For the wrist-pitch drive of a robot, a small servo lies across the forearm and pulls a belt. Design the piece that holds it to the forearm casting and lets the belt be set.

Datum: the motor shaft's centre on the casting's flat side face; y along the arm, z up. The motor is 40 square, with a 30 pilot 2.5 high and two M4 screws on a 46 circle at 45° and 225°. Its face lies level with the casting's face, in a window 48 along y and 44 high. M3 threads stand at (±10, ±28). The motor must move 4 mm along y. The belt runs 22 outside the face, with a peak pull of about 110 N. Dry, under a cover. 1,000 a year.

The motor passes through the window, so its mount can be a flat plate that bridges it. I laser cut it from S235, tap it in a jig and zinc plate it.

It is 44 along the arm and 66 high. That reaches 11 past the window above and below, enough for the M3 screws with metal on both sides. Along the arm it needs no overlap, which keeps it short.

At 4 thick it holds the 2.5 pilot in a 30.3 hole and gives the M4 motor screws over five turns of thread. It also leaves 18 to the belt's middle for the pulley.

The four fixing holes are slots, 3.4 wide with 4 mm of travel along the arm. The fitter pulls the motor back against the belt and then tightens the screws from outside, where they are easy to reach.

The model, in OpenSCAD:

```openscad
// J5 motor plate, lying on z = 0, the casting's face, with z outward. Here x runs along the arm (the brief's y) and y up (its z), from the wrist's pitch axis J5; the motor shaft's centre is at (-114, 0).

$fn = 96;

clear_m3 = 3.4;
motor_pilot = 30;
motor_pcd = 46;
motor_m = 4;
motor_holes = 2;
belt_centres = 114;
slide = 4;
place = [-belt_centres, 0];
size = [44, 66];
corner = 6;
thickness = 4;
screws = [20, 56];
angle = 0;

// A bolt circle: count holes from the angle first.
module ring(pcd, count, first = 0) {
    for (k = [0 : count - 1])
        rotate(first + 360 * k / count)
            translate([pcd / 2, 0])
                children();
}

module grid(du, dv) {
    for (a = [-1, 1], b = [-1, 1])
        translate([a * du / 2, b * dv / 2])
            children();
}

module slot(d, angle) {
    rotate(angle)
        hull()
            for (x = [-slide / 2, slide / 2])
                translate([x, 0])
                    circle(d = d);
}

translate(place)
    linear_extrude(height = thickness)
        difference() {
            offset(r = corner)
                square([size[0] - 2 * corner, size[1] - 2 * corner], center = true);
            circle(d = motor_pilot + 0.3);
            ring(motor_pcd, motor_holes, 45)
                circle(d = motor_m);
            grid(screws[0], screws[1])
                slot(clear_m3, angle);
        }
```
